Background: a hollow-shaft worm motor sits on the shaft that lifts a robot's picker. Something must stop its case from turning with the shaft. One piece a year.

Requirements, from the shaft's axis:

- Motor face: four M5 threads, 10 mm deep, on a 36 x 36 mm square; a boss 24 mm across and 3 mm high round the 12 mm shaft.
- Support: the flat side of an aluminium profile, parallel to the motor face. Its top edge is 20.5 mm below the axis, and a slot for M5 nuts runs along it 30.5 mm below.
- The motor may stand up to 8 mm off the profile.
- The shaft is moved 5 mm either way along the profile to tension its chains, and the motor goes with it.
- Peak torque 40 N m, in both directions.
- Room along the profile: 61 mm each side of the axis.
- Indoors of a vented housing, with some damp.

A flat plate between motor and profile does the job: 5 mm aluminium 6061-T6, laser cut, then drilled and countersunk.

Two M5 screws sit in the slot, 46 mm either side of the axis. At 40 N m each carries 40 / 0.092 = 435 N. That force is square to the slot, so it cannot drive the plate along it. Against a 5 mm hole wall it is 435 / 25 = 17 MPa. When the chains are tensioned, both nuts slide along with the motor.

The lower motor screws are 18 mm below the axis, so their heads reach past the profile's top edge. All four are therefore countersunk, 11.2 mm across. In 5 mm of plate that leaves about 2 mm of straight hole under each head.

A 24.5 mm hole clears the boss. The outline is a string drawn round a 34 mm radius at the shaft and 9 mm at each slot screw. It ends 55 mm from the axis and keeps within the room after the move.

CAD program (CadQuery, mm):

```python
"""Torque plate. x runs along the profile and y points up; the shaft's axis is at (JACK_Y, JACK_Z), about (176.8, 676.5).
The motor sits against z = 0, the profile against the countersunk face."""

from math import atan2, cos, degrees, hypot, radians, sin, sqrt
import cadquery as cq

SHEET_T = 1.5
PLATE_T = 5
M5_HOLE = 5.5
COUNTERSINK = 11.2
HALF = 10
MID_Z = 646
SHELF_Z = MID_Z + HALF
SHELF_TOP = SHELF_Z + SHEET_T
BLOCK_H = 19
CHAIN_PITCH = 9.525
WORM_R = 30
WORM_SCREWS = 36
PIVOT_Y, PIVOT_Z = -BLOCK_H, 395
LIFT_SPAN, JACK_Z = 36, SHELF_TOP + BLOCK_H
JACK_Y = PIVOT_Y + sqrt((LIFT_SPAN * CHAIN_PITCH) ** 2 - (JACK_Z - PIVOT_Z) ** 2)
TORQUE_SCREWS = [(JACK_Y + d, MID_Z) for d in (-46, 46)]


def turned(u, v, angle):
    """A point of a plane, turned about its origin."""
    return u * cos(radians(angle)) - v * sin(radians(angle)), u * sin(radians(angle)) + v * cos(radians(angle))


def grid(du, dv, at=(0, 0)):
    """The four corners of a rectangular hole pattern."""
    return [(at[0] + i * du / 2, at[1] + j * dv / 2) for i in (-1, 1) for j in (-1, 1)]


def belted(circles):
    """The outline of a string drawn round circles (u, v, radius), listed anticlockwise."""
    pairs = list(zip(circles, [*circles[1:], circles[0]]))
    ways = []
    for (u, v, r), (p, q, s) in pairs:
        lean = (r - s) / hypot(p - u, q - v)
        ways.append(degrees(atan2(q - v, p - u) - atan2(sqrt(1 - lean * lean), lean)))

    def rim(c, angle):
        u, v = turned(c[2], 0, angle)
        return c[0] + u, c[1] + v

    outline = cq.Workplane("XY").moveTo(*rim(circles[0], ways[-1]))
    for k, (a, b) in enumerate(pairs):
        sweep = (ways[k] - ways[k - 1]) % 360
        outline = outline.threePointArc(rim(a, ways[k - 1] + sweep / 2), rim(a, ways[k])).lineTo(*rim(b, ways[k]))
    return outline.close()


result = (
    belted([(*TORQUE_SCREWS[0], 9), (*TORQUE_SCREWS[1], 9), (JACK_Y, JACK_Z, WORM_R + 4)])
    .extrude(PLATE_T)
    .faces(">Z")
    .workplane(origin=(0, 0, 0))
    .pushPoints(TORQUE_SCREWS)
    .hole(M5_HOLE)
    .pushPoints(grid(WORM_SCREWS, WORM_SCREWS, (JACK_Y, JACK_Z)))
    .cskHole(M5_HOLE, COUNTERSINK, 90)
    .pushPoints([(JACK_Y, JACK_Z)])
    .hole(24.5)
)
```
